- This ring turns a hand's twist into the travel of a stirrer's three chuck jaws. Heights are from the chuck's nose face.
- Jaws: identical, 120 degrees apart, sliding along a 15 degree outward lean. At any opening their backs lie 11.1 mm from the centre at 18 mm and 12.7 mm at 24 mm. Their teeth suit a right-hand thread: 0.4 mm thick and 0.9 mm deep, at 1 mm pitch.
- Travel: 18 mm in height, in about six turns.
- Thrust: 28 balls of 3 mm on a 30.6 mm circle, under a flat race at 26.5 mm.
- Sleeve: glass-filled PBT, 33.9 mm bore from 18 to 24 mm, with a ledge at 18 mm. Four lugs, 3.9 mm wide and 2 mm high, stand 0.9 mm inwards.
- A 20 mm body passes through.
- 2 N m by hand gives 680 N a jaw, which must then hold by itself.
- Yearly need: 3,000.

Three identical jaws need a thread that looks the same every 120 degrees. Three starts at 1 mm pitch do that, and their 3 mm lead covers the travel in 18 / 3 = 6 turns.

The thread is cut on a cone, because the jaws' backs lean by 15 degrees. At a mean radius of 11.6 mm it climbs only 3 / (2π × 11.6) = 0.04. That is well below steel's friction of about 0.15, so the grip holds by itself.

I turn a blank from 42CrMo4 and mill thread and notches. The ridges are only 0.4 mm wide, so the nut is hardened right through and tempered; a hard case would leave them brittle. The thread's thin ends are milled away at both faces, as they would chip.

A groove 0.5 mm deep in the top guides the balls. The outside, 34 mm over a fine knurl that the model draws plain, presses into the plastic sleeve, and four notches take its lugs and the torque.

The model, in CadQuery:

```python
"""Chuck nut."""

import math
import cadquery as cq

FLANGE_Z = 26.5
JAW_D = 5.95
JAW_LEAN = 15
JAW_R = 3.2
PITCH = 1
STARTS = 3
GAP_W = 0.6
TOOTH_H = 0.6
NUT_D = 34
NUT_Z = 18
NUT_TOP = 24
RACE_R = 15.3
BALL_D = 3
BALL_Z, THREAD_CUTTER_D, BLUNT_H = FLANGE_Z - BALL_D / 2, 6, 0.4
NOTCHES = 4
NOTCH_W = 4
NOTCH_H = 2.5
NOTCH_R = 15.5
NOTCH_ROUND = 0.5
LEAD, SLOPE = PITCH * STARTS, math.tan(math.radians(JAW_LEAN))


def turned(profile):
    """A body of revolution about Z from (radius, z) corners."""
    return cq.Workplane("XZ").polyline(profile).close().revolve(360, (0, 0, 0), (0, 1, 0))


def polar(radius, angle):
    return radius * math.cos(math.radians(angle)), radius * math.sin(math.radians(angle))


def jaw_back(z):
    """How far the jaws' backs lie from the chuck's axis at height z."""
    return JAW_R + JAW_D / 2 / math.cos(math.radians(JAW_LEAN)) + SLOPE * z


def nut_root(z):
    return jaw_back(z + GAP_W / 2) + 0.1


def gap_section(turn):
    """The thread gap's rectangle, in the plane through the nut's axis at this angle."""
    z = NUT_Z + LEAD * turn / 360
    outer = nut_root(z)
    inner = outer - TOOTH_H - 0.7
    low, high = z - GAP_W / 2, z + GAP_W / 2
    corners = [(inner, low), (outer, low), (outer, high), (inner, high)]
    return cq.Wire.makePolygon([cq.Vector(*polar(r, turn), h) for r, h in corners], close=True)


def blunt_starts():
    """The cutter's arcs that take the thread's feather edges off at both faces: radius, from, to, and the face."""
    return [(nut_root(NUT_Z + GAP_W / 2) - THREAD_CUTTER_D / 2, 30, 70, NUT_Z), (nut_root(NUT_TOP - GAP_W) - THREAD_CUTTER_D / 2, 50, 90, NUT_TOP)]


nut = turned([(jaw_back(NUT_Z) - TOOTH_H, NUT_Z), (NUT_D / 2 - 0.5, NUT_Z), (NUT_D / 2, NUT_Z + 0.5), (NUT_D / 2, NUT_TOP), (jaw_back(NUT_TOP) - TOOTH_H, NUT_TOP)])

race = cq.Workplane("XZ").moveTo(RACE_R, BALL_Z).circle(BALL_D / 2).revolve(360, (0, 0, 0), (0, 1, 0))
nut = nut.cut(race)

for first in range(-60, 720, 210):  # the conical square thread, 210 degrees at a time
    gap = cq.Workplane(obj=cq.Solid.makeLoft([gap_section(turn) for turn in range(first, first + 211, 21)]))
    for k in range(STARTS):
        nut = nut.cut(gap.rotate((0, 0, 0), (0, 0, 1), k * 360 / STARTS))

for radius, start, stop, z in blunt_starts():
    inner, outer = radius - THREAD_CUTTER_D / 2, radius + THREAD_CUTTER_D / 2
    cutter = (
        cq.Workplane("XY", origin=(0, 0, z))
        .moveTo(*polar(outer, start))
        .threePointArc(polar(outer, (start + stop) / 2), polar(outer, stop))
        .tangentArcPoint(polar(inner, stop), relative=False)
        .threePointArc(polar(inner, (start + stop) / 2), polar(inner, start))
        .tangentArcPoint(polar(outer, start), relative=False)
        .close()
        .extrude(BLUNT_H, both=True)
    )
    for k in range(STARTS):
        nut = nut.cut(cutter.rotate((0, 0, 0), (0, 0, 1), k * 360 / STARTS))

notches = (
    cq.Workplane("XY", origin=(0, 0, NUT_Z))
    .polarArray(NUT_D / 2, 0, 360, NOTCHES)
    .slot2D(NUT_D - 2 * NOTCH_R + NOTCH_W, NOTCH_W)
    .extrude(NOTCH_H)
    .faces(">Z")
    .edges()
    .fillet(NOTCH_ROUND)
)
nut = nut.cut(notches)

result = nut
```
